Each end of a trainer's front tube needs a piece that closes it and carries a transport roller; 4,000 are needed a year. The datum is the tube's end face, and the tube is 94 mm inside. The roller is 130 mm across and 39 mm wide. It starts 3 mm outside the datum, and its bore narrows from 66.5 to 65.8 mm going outward, with a 1 mm chamfer at the inner end that clears the root of the journal. A cap 74 mm across and 3 mm thick keeps the roller on, with three 4 mm thread-forming screws on a 48 mm circle. The M5 stud of a floor pad enters the tube from below, 15 mm inside the datum. While the machine is rolled, each roller bears 190 N, and about 400 N off a door sill.

Journal, flange and stopper make one moulding in PA6-GF30, which is stiff enough to stay round under the roller. The journal tapers from 66 to 65.3 mm, matching the bore with about 0.5 mm of play. Even 400 N over 66 × 36 mm is only 0.17 MPa, so no bearing is needed.

A 118 mm flange, 2.5 mm thick, stops against the tube and covers most of the roller's inner side. The 24 mm skirt stands 1.4 mm clear of the tube. Twelve crush ribs reach 94.05 mm and centre it in a tube of up to that bore. A wide tube may measure 94.5 mm, and the plug then has 0.45 mm of play. That does no harm, as the flange and the pad's stud still hold it. The pad's stud passes a drilled 5.5 mm hole in the skirt and keeps the plug from turning or coming out.

The journal is hollow with 3 mm walls, and three ribbed bosses take the cap's screws. The main inside corners are rounded by 1.2 mm or more.

The part in CadQuery (millimetres):

```python
"""Tube plug. Carries the roller. Crush ribs centre it in the cross tube, and a floor pad's stud pins it."""

import math
import cadquery as cq

TUBE_D = 100
TUBE_WALL = 3
TUBE_HALF = 258
TUBE_PADS_W, PAD_STUD = (193, 243), 5
ROLLER_D = 130
ROLLER_WIDE = 39
JOURNAL_D = 66
PLUG_FLANGE = 2.5
PLUG_SKIRT = 24
HUB_CAP_T = 3
HUB_CAP_PCD = 48
JOURNAL_END = PLUG_FLANGE + 0.5 + ROLLER_WIDE - HUB_CAP_T
GATE_POCKET = (12, 0.8)
ROOT_R = 1.2
CLEAR = {3: 3.4, 4: 4.5, 5: 5.5, 6: 6.6, 8: 9}


def polar(r, angle, centre=(0, 0)):
    return centre[0] + r * math.cos(math.radians(angle)), centre[1] + r * math.sin(math.radians(angle))


def circle_of(d, count, start=0, centre=(0, 0)):
    return [polar(d / 2, start + 360 * k / count, centre) for k in range(count)]


def section(outside, inside=()):
    """The half section of a round piece, from its outer and inner (diameter, z), both with z rising."""
    inside = inside or [(0, outside[0][1]), (0, outside[-1][1])]
    return cq.Workplane("XZ").polyline([(d / 2, z) for d, z in [*outside, *inside[::-1]]]).close()


def rod(d, start, end, at=(0, 0), draft=0):
    """A cylinder along Z, d across at its start; with draft it widens toward its end."""
    base, way, long = cq.Vector(*at, start), cq.Vector(0, 0, math.copysign(1, end - start)), abs(end - start)
    if draft:
        return cq.Solid.makeCone(d / 2, d / 2 + long * math.tan(math.radians(draft)), long, base, way)
    return cq.Solid.makeCylinder(d / 2, long, base, way)


def level_circles(body, z):
    """The round edges at that height, from the smallest to the largest."""
    return body.edges("%CIRCLE").filter(lambda e: abs(e.Center().z - z) < 0.01).sort(lambda e: e.radius())


def tube_plug_form():
    """The plug's flange and journal, with the pilot holes of the hub cap's screws and the pocket for its gate."""
    form = section([(ROLLER_D - 12, 0), (ROLLER_D - 12, PLUG_FLANGE), (JOURNAL_D, PLUG_FLANGE), (JOURNAL_D - 0.7, JOURNAL_END - 0.6), (JOURNAL_D - 1.9, JOURNAL_END)]).revolve(360, (0, 0), (0, 1))
    form = level_circles(form, PLUG_FLANGE)[0].fillet(ROOT_R)
    for at in circle_of(HUB_CAP_PCD, 3, 60):
        form = form.cut(rod(3.3, JOURNAL_END, JOURNAL_END - 15, at, -0.5))
    return form.cut(rod(GATE_POCKET[0], JOURNAL_END, JOURNAL_END - GATE_POCKET[1], draft=-30))


drilled = True

seat, inside = TUBE_D - 2 * TUBE_WALL, JOURNAL_END - HUB_CAP_T
skirt = seat - 2 * ROOT_R - 0.4  # its root's round ends within the tube's bore

plug = tube_plug_form().cut(rod(JOURNAL_D - 6, 0, inside, draft=-0.6))
plug = plug.union(
    section([(skirt - 0.5, -PLUG_SKIRT), (skirt, 0)], [(skirt - 5, -PLUG_SKIRT), (skirt - 5.6, 0)]).revolve(360, (0, 0), (0, 1))
)
plug = level_circles(plug, 0)[1:3].add(level_circles(plug, inside)[-1]).fillet(ROOT_R)
plug = level_circles(plug, 0)[0].fillet(ROOT_R + PLUG_FLANGE)

for at in circle_of(seat + 0.05 - 3, 12, 15):
    plug = plug.union(rod(3, 0, 4 - PLUG_SKIRT, at, -0.55))

widening = 2 * 14 * math.tan(math.radians(0.6))
web = (
    cq.Workplane("XY", origin=(HUB_CAP_PCD / 2 + 4.7, 0, inside - 14))
    .rect(4.4, 3)
    .workplane(offset=14)
    .rect(4.4 + widening, 3 + widening)
    .loft(ruled=True)
)
for k, at in enumerate(circle_of(HUB_CAP_PCD, 3, 60)):
    boss = cq.Workplane(obj=rod(8, inside - 14.5, inside, at, 1)).cut(rod(3.3, JOURNAL_END, JOURNAL_END - 15, at, -0.5))
    plug = plug.union(boss).union(web.rotate((0, 0, 0), (0, 0, 1), 60 + 120 * k))

if drilled:
    plug = plug.cut(
        cq.Workplane("XZ", origin=(0, -TUBE_D / 2, TUBE_PADS_W[1] - TUBE_HALF)).circle(CLEAR[PAD_STUD] / 2).extrude(-10)
    )

result = plug
```
